The glider's fin ends at a nearly upright hinge line, and this surface swings behind it. Zero is on that line at the control horn. The surface runs from 6 mm below zero to 92 mm above it, and its top completes the fin's tip. The fin is about 7 mm thick at the hinge low down and 5 mm near the top; the trailing edge lies about 30 mm behind.

The hinge is a film on the left face, 12 mm wide, from 14 to 80 mm above zero. The trailing edge moves 8 mm to each side. The fin's own edge stands 0.8 mm ahead of the hinge and leans away by 8 degrees.

The rod rises from ahead on the right side. Its horn has a base of 9 x 8 mm centred 11 mm behind the hinge and 2.3 mm above zero, turned 15 degrees so that its blade dips forward. From the base's front edge the blade, up to 2.8 mm thick, reaches forward and rises only 0.7 mm per millimetre. A square backplate of 8 mm sits on the left. They clamp 3.1 mm, through which a tongue of 2.8 x 5.4 mm passes. Side load is 0.7 N. Volume is 30,000 a year.

Weight this far aft has to be balanced in the nose, which rules out solid plastic. Steam-moulded bead foam does the job, and its 3.1 mm trailing edge still fills with beads.

A throw of 8 mm at about 31 mm is 15 degrees. Because the film is on the left, only a swing to the right closes the gap. There the front face leans back 18 degrees, enough by itself, and the fin's 8 degrees come on top.

The horn decides the lower end. Near the root the section is thickest, 5.4 mm at the horn, so the right face can be recessed by 2.3 mm and still keep the 3.1 mm to be clamped. On the left the seat only skims the skin, and the backplate stands about 1 mm proud. The seats and the tongue's slot are turned by the same 15 degrees as the horn, which points the blade toward its rising rod.

The horn's blade leaves the seat so low that with a plain front wall it would run into the foam ahead, by up to 1.8 mm over a length of 2.7 mm, and the horn would not go home. So the right face has a notch 3 mm wide and 2 mm deep at the seat, turned with it, from the middle of the seat's front wall out through the rudder's front face; a wall left standing there would be too thin to fill with beads. The notch's floor lies 0.7 mm above the seat's, and the blade clears floor and sides by at least 0.1 mm.

The film's rebate, 0.3 mm deep at its top and down to about 0.1 mm lower down, starts above the horn, so film and backplate do not overlap. The bottom is cut square, and the top is flat like the end of the fin, whose rounding lies ahead of the hinge.

The model, in build123d:

```python
"""Rudder."""

import math
from bisect import bisect
from functools import cache
from itertools import accumulate
from build123d import *

WING = [(0, 228, 358, 75, 16), (160, 233, 353, 85, 14.5), (340, 238, 347, 96.5, 13), (400, 240, 346, 100.5, 12), (425, 243, 345, 103.5, 11),
        (450, 249, 344, 110, 9.5), (470, 258, 340, 119.5, 7.5), (486, 271, 331, 129.5, 5.5), (496, 284, 318, 136, 4), (500, 294, 308, 138.5, 3.2)]
WING_FOIL = (0.022, 2, 292)  # camber, incidence, and the y about which the chord is inclined
TAILPLANE = [(0, 647, 750, 23, 7), (33, 655, 750, 23, 6.6), (86, 670, 750, 23, 5.8), (110, 679, 749, 23, 5.4), (127, 690, 746, 23, 4.8),
             (139, 702, 740, 23, 4.2), (145, 712, 733, 23, 3.6), (147.5, 719, 727, 23, 3.2)]
TAIL_FOIL = (0, 0, 730)  # 2 degrees under the wing
FIN = [(24, 590, 750, 0, 22), (32, 586, 749, 0, 19.5), (40, 589, 748.5, 0, 14.5), (48, 594, 748, 0, 11), (75, 611, 746, 0, 8.4), (105, 633, 743, 0, 7),
       (130, 654, 741, 0, 6), (139, 664, 740, 0, 5.2), (143.5, 677, 740, 0, 4)]
FIN_FOIL = (0, 0, 0)
EDGE = 3.1  # thickness of the trailing edges: thinner ones do not fill with beads
CHORD = [(1 - math.cos(math.pi * k / 10)) / 2 for k in range(11)]
ROUND_FOIL = [(u, 1) for u in CHORD[:0:-1]] + [(u, -1) for u in CHORD]
FOAM_DRAFT = 1.5
AILERON_X, AILERON_CHORD, AILERON_HORN_X = (159, 342), 24, 207
ELEVATOR_Y, ELEVATOR_HORN_X, ELEVATOR_TAPE = 730, -14, 125
RUDDER_HINGE, RUDDER_HORN_Z, RUDDER_TAPE = [(717, 46), (711, 143.5)], 52, (14, 80)  # (y, z) of its ends; the tape's ends from the horn
RUDDER_HORN_TURN = 15
GROOVE = {"aileron": 34, "elevator": 24, "rudder": 18}  # degrees by which the V leans away from the hinge
HINGE_GAP = 1.6
TAPE_W = 12
TAPE_SINK = 0.3
HORN_BASE = (9, 8, 1)
HORN_BACK = 11
HORN_LEAD = 9
HORN_GRIP = 3.1
HORN_NOTCH = (3, 0.7)  # lets the horn's blade out of its seat: width, and height of its floor over the seat's
TONGUE = (2.8, 5.4)


def tan(degrees):
    return math.tan(math.radians(degrees))


def between(rows, at):
    """The row at that place, on curves through the given rows that never overshoot them."""
    rates = [[(v - u) / (b[0] - a[0]) for u, v in zip(a, b)] for a, b in zip(rows, rows[1:])]
    slopes = [rates[0], *([2 * p * q / (p + q) if p * q > 0 else 0 for p, q in zip(a, b)] for a, b in zip(rates, rates[1:])), rates[-1]]
    k = min(max(bisect([r[0] for r in rows], at) - 1, 0), len(rows) - 2)
    h = rows[k + 1][0] - rows[k][0]
    t = (at - rows[k][0]) / h
    return [(1 + 2 * t) * (1 - t) ** 2 * a + t * (1 - t) ** 2 * h * p + t * t * (3 - 2 * t) * b + t * t * (t - 1) * h * q
            for a, b, p, q in zip(rows[k], rows[k + 1], slopes[k], slopes[k + 1])]


def stations(rows, count, start=None, end=None):
    """Rows at steps that close up where the outline turns fast."""
    start, end = rows[0][0] if start is None else start, rows[-1][0] if end is None else end
    fine = [between(rows, start + (end - start) * k / 300) for k in range(301)]
    run = [0, *accumulate(math.hypot(b[0] - a[0], 1.5 * max(abs(v - u) for u, v in zip(a[1:4], b[1:4]))) for a, b in zip(fine, fine[1:]))]
    spots = [(min(bisect(run, s := run[-1] * k / (count - 1)) - 1, 299), s) for k in range(count)]
    return [between(rows, fine[i][0] + (end - start) / 300 * (s - run[i]) / (run[i + 1] - run[i])) for i, s in spots]


def on_foil(row, section, u, way):
    """A point of the upper (way 1) or lower (-1) face, at the fraction u of the chord."""
    (x, front, rear, z, thick), (camber, incidence, pivot) = row, section
    y = front + u * (rear - front)
    half = 5 * (thick - 0.3 * EDGE) * (0.2969 * u ** 0.5 - 0.126 * u - 0.3516 * u ** 2 + 0.2843 * u ** 3 - 0.1036 * u ** 4) + u * EDGE / 2
    bow = 42 * camber * thick * u * (1 - u) ** 1.4
    return Vector(x, y, z + bow + way * half - (y - pivot) * tan(incidence))


def underside(rows, section, x, y):
    row = between(rows, abs(x))
    return Vector(x, y, on_foil(row, section, (y - row[1]) / (row[2] - row[1]), -1).Z)


def foil(row, section):
    return [on_foil(row, section, u, way) for u, way in ROUND_FOIL]


def covering(sections):
    """The faces round a row of sections, each from the upper trailing edge round the nose to the lower; and the edges at each end."""
    usual = foil((0, 0, 100, 0, 12), FIN_FOIL)
    pace = [0, *accumulate((b - a).length ** 0.5 for a, b in zip(usual, usual[1:]))]
    skin = Shell.make_loft([Wire(Edge.make_spline(points, parameters=pace)) for points in sections]).face()
    upper, lower = (min(skin.edges(), key=lambda e: e.distance_to(sections[len(sections) // 2][k])) for k in (0, -1))
    trailing = Face.make_surface_from_curves(upper, lower.reversed())
    ends = [[min(skin.edges(), key=lambda e: e.distance_to(points[len(CHORD) - 1])), min(trailing.edges(), key=lambda e: e.distance_to((points[0] + points[-1]) / 2))]
            for points in (sections[0], sections[-1])]
    return [skin, trailing], *ends


def pocket(floor, width, length, depth, radius=2, draft=FOAM_DRAFT):
    """A drafted pocket that opens along its floor's z."""
    wider = depth * tan(draft)
    with BuildPart() as room:
        with BuildSketch():
            Rectangle(width + 2 * wider, length + 2 * wider)
        extrude(amount=depth, taper=draft)
        fillet(room.edges().group_by(Axis.Z)[1], min(radius, min(width, length) / 2 - 0.1))
    return floor.offset(depth).location * Rot(0, 180, 0) * room.part


def within(frame, shape):
    """The shape in the coordinates of that frame."""
    return frame.location.inverse() * shape


def level(line, y):
    """The height of a line of straights at y."""
    (y0, z0), (y1, z1) = next(pair for pair in zip(line, line[1:]) if y <= pair[1][0])
    return z0 + (z1 - z0) * (y - y0) / (y1 - y0)


def hinge_frame(start, end, aft, station):
    """x along the hinge, y aft along the taped face, z toward the V-groove; the origin is at the horn."""
    normal = (end - start).cross(aft).normalized()
    return Plane(start + (end - start) * station + normal * TAPE_SINK, end - start, normal)


def aileron_frame(side):
    inner, outer = (underside(WING, WING_FOIL, side * x, between(WING, x)[2] - AILERON_CHORD) for x in AILERON_X)
    aft = underside(WING, WING_FOIL, inner.X, inner.Y + TAPE_W / 2) - underside(WING, WING_FOIL, inner.X, inner.Y - TAPE_W / 2)
    station = (AILERON_HORN_X - AILERON_X[0]) / (AILERON_X[1] - AILERON_X[0])
    return hinge_frame(inner, outer, aft, station) if side > 0 else hinge_frame(outer, inner, aft, 1 - station)


def elevator_frame():
    ahead, hinge, behind = (underside(TAILPLANE, TAIL_FOIL, ELEVATOR_TAPE, ELEVATOR_Y + k * TAPE_W / 2) for k in (-1, 0, 1))
    return hinge_frame(hinge - (2 * ELEVATOR_TAPE, 0, 0), hinge, behind - ahead, 0.5 + ELEVATOR_HORN_X / ELEVATOR_TAPE / 2)


def rudder_frame():
    def left_face(z, back=0):
        y = level([(z, y) for y, z in RUDDER_HINGE], z) + back
        return Vector(-underside(FIN, FIN_FOIL, z, y).Z, y, z)
    top = RUDDER_HORN_Z + RUDDER_TAPE[1]
    return hinge_frame(left_face(RUDDER_HORN_Z), left_face(top), left_face(top, TAPE_W / 2) - left_face(top, -TAPE_W / 2), 0)


def horn_frame(frame, turn=None):
    """Where a horn bears on its surface: on the taped face, or turned by that angle on the other."""
    if turn is None:
        return Plane(frame.from_local_coords((0, HORN_BACK, 0)), -frame.x_dir, -frame.z_dir)
    blade = frame.x_dir.rotate(Axis((0, 0, 0), frame.z_dir), -turn)
    return Plane(frame.from_local_coords((HORN_LEAD * math.sin(math.radians(turn)), HORN_BACK, HORN_GRIP)), blade, frame.z_dir)


AILERON_FRAME = {side: aileron_frame(side) for side in (1, -1)}
ELEVATOR_FRAME, RUDDER_FRAME = elevator_frame(), rudder_frame()
RUDDER_SPAN = (RUDDER_HINGE[0][1] - RUDDER_HORN_Z, 120)
HORNS = {"left aileron": horn_frame(AILERON_FRAME[1]), "right aileron": horn_frame(AILERON_FRAME[-1]),
         "elevator": horn_frame(ELEVATOR_FRAME), "rudder": horn_frame(RUDDER_FRAME, RUDDER_HORN_TURN)}


@cache
def fin_skin():
    faces, root, tip = covering([[Vector(p.Z, p.Y, p.X) for p in foil(row, FIN_FOIL)] for row in stations(FIN, 24)])
    return Solid(Shell([*faces, Face(Wire(root)), Face(Wire(tip))])).fix()


def tape_rebate(tape):
    return Solid.make_box(tape[1] - tape[0] + 1, TAPE_W + 0.6, 4, Plane((tape[0] - 0.5, -TAPE_W / 2 - 0.3, -4)))


skin = fin_skin()
frame = RUDDER_FRAME
horn = HORNS["rudder"]
span = RUDDER_SPAN
tape = RUDDER_TAPE
kind = "rudder"

seat = Plane(frame.location.inverse() * horn.location)
with BuildPart() as surface:
    with BuildSketch(Plane.YZ.offset(span[0])):
        Polygon((HINGE_GAP / 2, -5), (60, -5), (60, 10), (HINGE_GAP / 2 + 9.4 * tan(GROOVE[kind]), 10), (HINGE_GAP / 2, 0.6), align=None)
    extrude(amount=span[1] - span[0])
    add(within(frame, skin), mode=Mode.INTERSECT)
    add(tape_rebate(tape), mode=Mode.SUBTRACT)
    for face in (seat, Plane(seat.offset(-HORN_GRIP).origin, seat.x_dir, -seat.z_dir)):
        add(pocket(face, HORN_BASE[0] + 0.3, HORN_BASE[1] + 0.3, 4, 1), mode=Mode.SUBTRACT)
    notch = Plane(seat.from_local_coords((0, -HORN_LEAD, HORN_NOTCH[1])), seat.x_dir, seat.z_dir)
    add(pocket(notch, HORN_NOTCH[0], 12, 4, 0.5), mode=Mode.SUBTRACT)  # from within the seat out through the front face
    with BuildSketch(seat):
        Rectangle(TONGUE[0] + 0.2, TONGUE[1] + 0.2)
    extrude(amount=-HORN_GRIP, mode=Mode.SUBTRACT)

result = surface.part
```
